Cut tubes roll down a sloping sheet deck on the outfeed table of a tube laser. Something must stop that deck from sagging at mid-length, and tie the table's legs together across it.

Heights are from the floor, widths from the table's centre line.
- Deck underside: level at 595 mm out to the near side, rising at 19 degrees from −355 to +345 mm, then level at 836 mm.
- Legs: 120 mm square steel tube, centred at ±410 mm. The piece stands against their flat faces.
- Side rails: 100 mm square, on top of the legs, centred at ±438 mm, with undersides at 495 and 736 mm.
- Hoses and cables cross below, up to 345 mm high.
- Load: up to 190 kg of tube, at worst all on one piece.
- The frame is welded and painted.
- 120 a year.

The load lies in the plane of the piece, so a plate on edge is the plain answer: 8 mm S235, laser cut in one go and welded to the legs. Its upper edge follows the deck 3.6 mm below the deck's top face. That leaves about half a millimetre under the sheet, so a loaded deck soon finds support. Weld distortion in a frame this wide can be more than that and push the deck up, so lay the deck on the welded frame before painting, and grind the rib's upper edge wherever it lifts the sheet off the side rails.

The ends lap the legs out to ±455 mm, 15 mm short of the legs' outer sides. The tube's corners are rounded to about 12 mm, so only some 3 mm of that is flat. A 4 mm fillet weld ends 1 mm on to the curve, which has dropped less than 0.1 mm there, so it still holds. The corners are notched round the side rails with 2 mm beside them and 5 mm below. The lower edge at 400 mm stays clear of the hoses.

A window with 30 mm corners saves about 6.6 kg. The strip above it is 63 mm deep and 560 mm long. With all 1.9 kN at its middle, and no help from its ends, it sees 266 N m over 5,260 mm³, or 51 MPa.

The part in OpenSCAD (millimetres):

```openscad
// Outfeed rib.

$fn = 96;

DECK_T = 3;
FOOT_Y = 410;
LEG = [120, 120, 6];
OUT_HALF = 488;
OUT_LOW = 598;
OUT_KNEES = [-355, 345];
OUT_SLOPE = 19;
OUT_RAIL = [100, 100, 6];
RIB_T = 8;
RIB_LOW = 400;

// The height of the outfeed deck's upper face.
function slope(y, rise = 0) =
    OUT_LOW + rise + (min(max(y, OUT_KNEES[0]), OUT_KNEES[1]) - OUT_KNEES[0]) * tan(OUT_SLOPE);

// The deck's line from the far side to the near one.
function ridge(half, rise) =
    [for (y = [half, OUT_KNEES[1], OUT_KNEES[0], -half]) [y, slope(y, rise)]];

function rail_z(y) = slope(y, -DECK_T) - OUT_RAIL[1] / 2;

module rib_outline() {
    inner = OUT_HALF - OUT_RAIL[0] - 2;
    outer = FOOT_Y + LEG[0] / 2 - 15;
    near = rail_z(-FOOT_Y) - OUT_RAIL[1] / 2 - 5;
    far = rail_z(FOOT_Y) - OUT_RAIL[1] / 2 - 5;

    polygon(concat(
        [
            [-inner, near],
            [-outer, near],
            [-outer, RIB_LOW],
            [outer, RIB_LOW],
            [outer, far],
            [inner, far]
        ],
        ridge(inner, -DECK_T - 0.6)
    ));
}

module window(r = 30) {
    offset(r = r)
        offset(delta = -r)
            polygon([
                [-240, RIB_LOW + 60],
                [290, RIB_LOW + 60],
                [290, slope(290, -70)],
                [-240, slope(-240, -70)]
            ]);
}

module outfeed_rib() {
    rotate([90, 0, 90])
        linear_extrude(height = RIB_T)
            difference() {
                rib_outline();
                window();
            }
}

outfeed_rib();
```
